- Job: cap the air-data mast on a survey drone's nose. It takes in ram air for the airspeed sensor and keeps it apart from the static pressure.
- Datum: centre of the mast's top face, z up.
- Mast: an ellipse 14 mm fore and aft by 5.4 mm across, with two 3 mm bores, 2.6 mm ahead of and behind the centre.
- The front bore holds the ram-air hose, 3 mm outside, which ends at z 6.3.
- The rear bore carries static pressure and is open at its top. Its 1 mm side holes lie at z -16 and must stay in free air.
- Air at 16 m/s from ahead, about 157 Pa. Rain, dust and sun.
- 2,000 a year.

Two pressures have to stay apart in a cap about 17 mm long and 9 mm wide, and rain must not reach the hose. ASA stands sunlight, and injection moulding forms the thin walls; a slide makes the mouth.

A socket 6 mm deep fits over the mast with 0.2 mm of room at its rim and 0.08 mm at its end, so the cap centres itself while it is bonded. Its rim stays 10 mm above the static holes.

Above the mast is a chamber, split by a 1.1 mm wall between the bores. The rear half only closes the static bore. The front half has a 2 mm mouth facing ahead, its lower edge 0.3 mm above the chamber's floor. The hose ends well above that mouth, so water that blows in runs back out. The outside narrows toward the top.

The part in CadQuery (millimetres):

```python
"""Mast head. The origin is the centre of the socket's rim, 6 mm below the mast's top face; y runs aft and z up."""

import math
import cadquery as cq

DRAFT = 1
MAST_NECK = 230
MAST_TOP = 249
MAST_CHORD = 14
MAST_T = 5.4
MAST_SOCKET = 6


def eased(rows, count, sized):
    """Rows at even steps, on curves that pass through the given ones and never overshoot them."""
    steps = [math.hypot(b[0] - a[0], max(abs(b[i] - a[i]) for i in sized)) for a, b in zip(rows, rows[1:])]
    rates = [[(v - u) / h for u, v in zip(a, b)] for a, b, h in zip(rows, rows[1:], steps)]
    slopes = [rates[0], *([2 * p * q / (p + q) if p * q > 0 else 0 for p, q in zip(a, b)] for a, b in zip(rates, rates[1:])), rates[-1]]
    out = []
    for i in range(count):
        s, k = i * sum(steps) / (count - 1), 0
        while k < len(steps) - 1 and s > steps[k]:
            s, k = s - steps[k], k + 1
        t, h = s / steps[k], steps[k]
        out.append([(1 + 2 * t) * (1 - t) ** 2 * a + t * (1 - t) ** 2 * h * p + t * t * (3 - 2 * t) * b + t * t * (t - 1) * h * q
                    for a, b, p, q in zip(rows[k], rows[k + 1], slopes[k], slopes[k + 1])])
    return out


def mast_section(z=0, more=0, size=1):
    return cq.Wire.makeEllipse(
        (MAST_CHORD / 2 + more) * size,
        (MAST_T / 2 + more) * size,
        cq.Vector(0, 0, z),
        cq.Vector(0, 0, 1),
        cq.Vector(0, 1, 0),
    )


def loft(sections):
    return cq.Workplane(obj=cq.Solid.makeLoft(sections))


PITOT_Z = MAST_SOCKET + 1.3  # the mouth lies on the chamber's floor and the hose ends above it, so rain runs back out

high = MAST_TOP - MAST_NECK
rings = [(0, 1), (8, 0.97), (13, 0.93), (16.5, 0.8), (high, 0.4)]
head = loft([mast_section(z, 1.6, size) for z, size in eased(rings, 12, (1,))])
head = head.cut(loft([mast_section(0, 0.2), mast_section(MAST_SOCKET, 0.08)]))

# shuts the static bore off from the pitot chamber
divider = cq.Workplane("XY", origin=(0, 0, MAST_SOCKET)).rect(10, 1.1).extrude(high, taper=-DRAFT)
chamber = loft([mast_section(MAST_SOCKET, -0.4), mast_section(high - 3, -0.9)]).cut(divider)
head = head.cut(chamber)

# pitot mouth
mouth = cq.Workplane("XZ", origin=(0, -4, PITOT_Z)).circle(1).extrude(8)
head = head.cut(mouth)

result = head
```
